Landing gear for a spray drone of 29 kg, one piece for each side. Each side of the frame has two upright sockets, 316 mm apart, bored 18.1 mm. Their mouths are 335 mm above the ground, and the bores end at 365 mm. An M4 cross bolt passes sideways at 347 mm.

The sockets stand 143 mm from the machine's centre line. The centre of mass may be 400 mm high, and 4 to 21 mm ahead of the sockets' midpoint. It must stand on a 20° slope in any direction, on rough ground, and may touch down on one side first, with 285 N. A cross tube between the left and right gear is clamped to the front legs 166 mm up and needs 40 mm of straight leg.

Left and right should be the same part. 800 a year.

Standing on 20° takes 400 x tan 20° = 146 mm of base in every direction. Legs straight down would give 143 mm sideways and less to the front, so they lean out 80 mm and apart by 128 mm each, measured to the corners of the centre line. The bend at the foot takes 68 mm of that, so the skid bears on the ground up to 158 + 128 - 68 = 218 mm from the sockets' midpoint. That leaves 218 - 21 = 197 mm ahead of the centre of mass, and 143 + 80 = 223 mm sideways.

One 18 x 1.5 mm tube of 6061 makes both legs and the foot, which leaves no joint near the ground. It is bent in the T4 temper on 45 mm radii, aged to T6, and drilled 4.5 mm for the cross bolts afterwards, so that the holes match the sockets. The top 49 mm of each leg is straight and upright, and both ends slide in together.

In the middle the tube's axis rises to 84 mm. The skid therefore stands on two short lengths near its ends and does not rock on a stone between them. Front and rear are mirror images, so turning it round serves the other side.

With 142 N on a leg and about 100 mm of lever, the tube sees 14.2 N m / 296 mm³ = 48 MPa. Hard landings are to be tested.

The model, in OpenSCAD:

```openscad
// Skid. z is the height above the ground; x points outward from the sockets' axes, and y = 0 lies midway between them.

$fn = 96;
eps = 0.01;

CLEAR_4 = 4.5;  // M4, ISO 273 medium
LEG_Y = 158;
SKID_D = 18;
SKID_WALL = 1.5;
SKID_R = 45;
// heights; how far the legs lean out and apart
SKID_TOP = 365;
SKID_KNEE = 305;
SKID_SPLAY = 80;
SKID_RAKE = 128;
SKID_HUMP = 84;
SKID_HUMP_FOOT = 108;
SKID_HUMP_TOP = 70;
LEG_PIN_Z = 347;

// A point of a skid's centre line, in the skid's own frame; on the leg at +y unless y is given.
function skid_point(z, y = undef) =
    let (part = (SKID_KNEE - z) / (SKID_KNEE - SKID_D / 2))
    [SKID_SPLAY * part, is_undef(y) ? LEG_Y + SKID_RAKE * part : y, z];

SKID_HALF = [
    [0, LEG_Y, SKID_TOP],
    skid_point(SKID_KNEE),
    skid_point(SKID_D / 2),
    skid_point(SKID_D / 2, SKID_HUMP_FOOT),
    skid_point(SKID_HUMP, SKID_HUMP_TOP)
];
SKID_PATH = concat(
    SKID_HALF,
    [for (i = [len(SKID_HALF) - 1 : -1 : 0]) let (p = SKID_HALF[i]) [p[0], -p[1], p[2]]]
);
ACROSS = [0, 90, 0];

function unit(v) = v / norm(v);

// Points and directions, [point, direction], along the arc that rounds the corner b between a and c.
function bend(a, b, c, radius) =
    let (
        u = unit(b - a),
        v = unit(c - b),
        turn = acos(u * v),
        n = unit(v - u * (u * v)),  // towards the arc's centre
        centre = b - u * radius * tan(turn / 2) + n * radius,
        steps = ceil(turn * $fn / 360)
    )
    [for (i = [0 : steps])
        let (s = turn * i / steps)
        [centre + radius * (u * sin(s) - n * cos(s)), u * cos(s) + n * sin(s)]];

// The whole centre line with rounded corners, made longer by extra at both ends.
function rounded_path(path, radius, extra) =
    let (
        last = len(path) - 1,
        first_dir = unit(path[1] - path[0]),
        last_dir = unit(path[last] - path[last - 1])
    )
    concat(
        [[path[0] - first_dir * extra, first_dir]],
        [for (i = [1 : last - 1]) each bend(path[i - 1], path[i], path[i + 1], radius)],
        [[path[last] + last_dir * extra, last_dir]]
    );

// Carries a vector square to direction t0 over to direction t1, without twist.
function carry(x, t0, t1) = x - (t0 + t1) * ((x * t1) / (1 + t0 * t1));

// A round bar along the path, which has to start square to x.
module bent_bar(path, radius, d, extra = 0) {
    line = rounded_path(path, radius, extra);
    count = len(line);
    n = $fn;
    sides = [for (i = 0, x = [1, 0, 0];
                  i < count;
                  x = i + 1 < count ? carry(x, line[i][1], line[i + 1][1]) : x, i = i + 1) x];
    points = [for (i = [0 : count - 1])
        let (x = sides[i], y = cross(line[i][1], x))
        for (j = [0 : n - 1])
            line[i][0] + d / 2 * (x * cos(360 * j / n) + y * sin(360 * j / n))];
    skin = [for (i = [0 : count - 2], j = [0 : n - 1])
        let (k = (j + 1) % n, a = i * n, b = a + n)
        each [[a + j, b + j, b + k], [a + j, b + k, a + k]]];
    ends = [
        [for (j = [0 : n - 1]) j],
        [for (j = [n - 1 : -1 : 0]) (count - 1) * n + j]
    ];
    polyhedron(points = points, faces = concat(skin, ends), convexity = 10);
}

module bent_tube(path, radius, d, wall) {
    difference() {
        bent_bar(path, radius, d);
        bent_bar(path, radius, d - 2 * wall, eps);
    }
}

difference() {
    bent_tube(SKID_PATH, SKID_R, SKID_D, SKID_WALL);
    for (y = [LEG_Y, -LEG_Y])
        translate([0, y, LEG_PIN_Z])
            rotate(ACROSS)
                cylinder(d = CLEAR_4, h = 2 * SKID_D, center = true);
}
```
